Servo output: it takes torque from the last pinion to the horn. Heights are from the servo's base, x = y = 0 on its axis.

- Pinion at y −11: 12 teeth, module 0.5, 25°, shift +0.1, thinned 0.2 module, z 26.5 to 31.05; ratio 2.67:1. Above it, a 14.5 mm wheel up to z 33.65.
- Lower bearing, pressed in: 8.6 mm outside, z 24.55 to 27.15.
- Upper bearing: 6.00 mm bore, z 34.2 to 36.2; it also takes upward thrust.
- Potentiometer shaft from below: 3 mm, flat 0.7 mm from the axis, tip z 30.8. It must turn without play or side load.
- Horn: 23-tooth spline, 5.9 mm, from z 37.6, 4.4 mm long; 2.6 × 10 mm tapping screw.
- Fixed stops: x ±5 to ±10, faces at y −1.8, from z 31.05; contact at ±95°.

0.41 N m at stall; 300,000 a year; −20 to 60 °C.

Gear, shaft and spline are one acetal moulding, so no joint carries the 0.41 N m. Teeth, journal and spline lie in one core and run true. At the spline's root, 5.3 mm over a 2.2 mm pilot, the shear is 410 / 28 = 15 MPa.

The 32 teeth are thickened by 0.2 module, the room the pinion leaves. A dish in the top face keeps the section even.

The journal is 5.92 mm in a 6 mm bearing, because the horn screw reaches through it and swells the plastic. A step below the bearing takes thrust with 0.2 mm of end play.

The potentiometer socket is 0.1 mm loose all round. Three crush ribs at its top grip only the shaft's tip, so it turns without play but may lean.

The lug is 3.6 mm wide at the axis and narrows by 5° on each side, so it meets each stop flat at 95°.

CAD program (FreeCAD, mm):

```python
"""Output gear."""

from math import acos, cos, pi, radians, sin, sqrt, tan

import FreeCAD as App
import Part
from FreeCAD import Vector

DRAFT = 0.5  # degrees, on all long walls
LEAD_IN, INSIDE_R = 0.3, 0.4
DECK_Z = 22.8  # gear deck and upper seam
COLLAR_Z = 37.6
STAGES = [(0.3, 10, 50, 20), (0.3, 10, 50, 25), (0.4, 10, 35, 20), (0.5, 12, 32, 25)]
TOOTH_FORMS = [(0.4, 0.1, 1, 0.2), (0.2, 0.2, 1.1, 0.15), (0.4, 0.15, 1.05, 0.1), (0.1, -0.2, 0.9, 0.1)]
ROOT_ROOM = 0.25  # in modules, under the tips of the mate
END_PLAY = 0.2  # of each stack of gears
GEAR_GAP = 0.45  # between gears that pass over each other
GEAR1_FACE = 1
GEAR2_FACE = 1.5
OUTPUT_FACE = 4.1
GEAR1_Z = DECK_Z + 0.3
GEAR2_Z = GEAR1_Z + GEAR1_FACE + GEAR_GAP
GEAR3_Z = GEAR2_Z + GEAR2_FACE + GEAR_GAP
SPLINE_D, SPLINE_ROOT_D, SPLINE_TEETH, SHAFT_TOP = 5.9, 5.3, 23, 42
SHAFT_STEP_D, HUB_D = 6.9, 12.6
OUTPUT_Z, OUTPUT_TOP = GEAR3_Z - 0.4, GEAR3_Z + OUTPUT_FACE  # its teeth start below gear 3's
CORING_D, CORING_H = 11.8, 1.8
RING_Z = GEAR2_Z
RING_D = 8.6
RING_H = 2.6
RING_PRESS = 0.1
BUSH_Z = 34.2
BUSH_BORE = 6
RUN_PLAY = 0.04  # in ring and bush
SCREW_SWELL = 0.04  # room in the bush, since the horn screw widens the journal when it is driven home
JOURNAL_D = BUSH_BORE - RUN_PLAY - SCREW_SWELL
LUG_W, LUG_R, LUG_H = 3.6, 7, 2.4  # its width at the axis
OVERTRAVEL = 5
HORN_SCREW = (2.6, 10)
HORN_PILOT_D, HORN_PILOT_L = 2.2, 10  # at its mouth
POT_SHAFT_D, POT_FLAT, POT_SHAFT_TOP = 3, 0.7, 30.8  # the flat is measured from the axis
KEY_PLAY, KEY_RIB_R, KEY_RIB_H, KEY_RIB_PITCH, KEY_BITE = 0.1, 0.3, 1.7, 1.6, 0.04  # crush ribs in the output gear's socket


def teeth(z, module, count, pressure_angle, shift, thicker, addendum, dedendum, first):
    """An involute spur gear at height z, with a tooth at the angle first, and round roots."""
    angle, pitch = radians(pressure_angle), module * count / 2
    base, tip, root = pitch * cos(angle), pitch + module * (addendum + shift), pitch - module * (dedendum - shift)
    involute = lambda a: tan(a) - a
    half = lambda r: (pi / 2 + 2 * shift * tan(angle) + thicker) / count + involute(angle) - involute(acos(min(base / r, 1)))
    low = max(base, root + 0.35 * module)
    radii = [low + (tip - low) * f for f in (0, 0.12, 0.35, 0.65, 1)]
    at = lambda r, a: Vector(r * cos(a), r * sin(a), z)
    edges = []
    for k in range(count):
        a, step = radians(first) + 2 * pi * k / count, 2 * pi / count
        rising, falling = Part.BSplineCurve(), Part.BSplineCurve()
        rising.interpolate([at(r, a - half(r)) for r in radii])
        falling.interpolate([at(r, a + half(r)) for r in reversed(radii)])
        edges += [
            rising.toShape(),
            Part.Arc(at(tip, a - half(tip)), at(tip, a), at(tip, a + half(tip))).toShape(),
            falling.toShape(),
            Part.Arc(at(low, a + half(low)), at(root, a + step / 2), at(low, a + step - half(low))).toShape(),
        ]
    return Part.Face(Part.Wire(edges))


def wheel(z, stage, toward):
    """The wheel of a stage, with a gap toward its pinion."""
    module, _, count, angle = STAGES[stage]
    shift, thicker, addendum, backlash = TOOTH_FORMS[stage]
    return teeth(z, module, count, angle, -shift, -thicker - backlash / 2, 1, addendum + ROOT_ROOM, toward + 180 / count)


def flatted(z, d, flat):
    """The D section of the potentiometer's shaft."""
    x = sqrt((d / 2) ** 2 - flat ** 2)
    left, right = Vector(-x, flat, z), Vector(x, flat, z)
    arc = Part.Arc(left, Vector(0, -d / 2, z), right).toShape()
    return Part.Face(Part.Wire([arc, Part.LineSegment(right, left).toShape()]))


def lug_section(z, inset):
    """The outline of the lug at height z, drawn in by inset on all sides."""
    a = radians(OVERTRAVEL)
    near, far = inset, LUG_R - inset
    x = lambda y: (LUG_W / 2 - inset) / cos(a) - y * tan(a)
    corners = [Vector(-x(near), near, z), Vector(x(near), near, z), Vector(x(far), far, z), Vector(-x(far), far, z)]
    return Part.makePolygon(corners + corners[:1])


step_z, ring_top = BUSH_Z - END_PLAY, RING_Z + RING_H
web_z, seat, socket_top = OUTPUT_TOP - CORING_H, (RING_D - RING_PRESS) / 2, POT_SHAFT_TOP + 0.4

# Spline, with a lead-in for the horn
flank = [(SPLINE_ROOT_D, -0.42), (SPLINE_D, -0.12), (SPLINE_D, 0.12), (SPLINE_ROOT_D, 0.42)]
points = [Vector(d / 2 * cos(2 * pi * (k + f) / SPLINE_TEETH), d / 2 * sin(2 * pi * (k + f) / SPLINE_TEETH), COLLAR_Z)
          for k in range(SPLINE_TEETH) for d, f in flank]
spline = Part.Face(Part.makePolygon(points + points[:1])).extrude(Vector(0, 0, SHAFT_TOP - COLLAR_Z))
lead_base = Vector(0, 0, SHAFT_TOP - 0.3)
lead = Part.makeCylinder(SPLINE_D / 2 + 0.1, 0.3, lead_base)
lead = lead.cut(Part.makeCone(SPLINE_D / 2 + 0.1, SPLINE_D / 2 - 0.2, 0.3, lead_base))
spline = spline.cut(lead)

# Hub, teeth, dished web, thrust step and journal
hub_h = OUTPUT_Z - RING_Z
hub = Part.makeCone(HUB_D / 2 - hub_h * tan(radians(2)), HUB_D / 2, hub_h, Vector(0, 0, RING_Z))
rim = wheel(OUTPUT_Z, 3, 270).extrude(Vector(0, 0, OUTPUT_TOP - OUTPUT_Z))
coring = Part.makeCone(CORING_D / 2 - CORING_H * tan(radians(10)), CORING_D / 2, CORING_H, Vector(0, 0, web_z))
shaft = Part.makeCone(SHAFT_STEP_D / 2 + 0.08, SHAFT_STEP_D / 2, step_z - web_z, Vector(0, 0, web_z))
journal = Part.makeCylinder(JOURNAL_D / 2, COLLAR_Z - step_z, Vector(0, 0, step_z))
gear = hub.fuse(rim).cut(coring).multiFuse([shaft, journal, spline]).removeSplitter()
gear = gear.makeFillet(INSIDE_R, [e for e in gear.Edges if abs(e.CenterOfMass.z - web_z) < 0.01])

# The lug narrows outward by the overtravel, so that it meets each block flat
lug_h = CORING_H + LUG_H
lug = Part.makeLoft([lug_section(web_z, 0), lug_section(web_z + lug_h, lug_h * tan(radians(DRAFT)))], True, True)
gear = gear.fuse(lug).removeSplitter()

# Ring seat, potentiometer socket and screw pilot
gear = gear.cut(Part.makeCylinder(seat, RING_H, Vector(0, 0, RING_Z)))
gear = gear.cut(Part.makeCone(seat + 0.15, seat, LEAD_IN, Vector(0, 0, RING_Z)))
socket = flatted(ring_top, POT_SHAFT_D + 2 * KEY_PLAY, POT_FLAT + KEY_PLAY).extrude(Vector(0, 0, socket_top - ring_top))
gear = gear.cut(socket)
gear = gear.cut(Part.makeCone(POT_SHAFT_D / 2 + LEAD_IN, POT_FLAT, LEAD_IN, Vector(0, 0, ring_top)))

# Three crush ribs hold only the tip of the potentiometer's shaft: it turns without play, and is free to lean
back = KEY_RIB_R - KEY_BITE
ribs = []
for x, y in ((-KEY_RIB_PITCH / 2, POT_FLAT + back), (KEY_RIB_PITCH / 2, POT_FLAT + back), (0, -POT_SHAFT_D / 2 - back)):
    foot = Vector(x, y, socket_top - KEY_RIB_H)
    rib = Part.makeCylinder(KEY_RIB_R, KEY_RIB_H, foot)
    ribs.append(rib.fuse(Part.makeCone(KEY_RIB_R / 3, KEY_RIB_R, LEAD_IN, foot - Vector(0, 0, LEAD_IN))))
gear = gear.multiFuse(ribs).removeSplitter()

pilot_end_r = HORN_PILOT_D / 2 - HORN_PILOT_L * tan(radians(DRAFT))
gear = gear.cut(Part.makeCone(pilot_end_r, HORN_PILOT_D / 2, HORN_PILOT_L, Vector(0, 0, SHAFT_TOP - HORN_PILOT_L)))
gear = gear.cut(Part.makeCone(HORN_PILOT_D / 2 - 0.1, HORN_SCREW[0] / 2 + 0.05, 0.5, Vector(0, 0, SHAFT_TOP - 0.5)))

result = gear
Part.show(result)
```
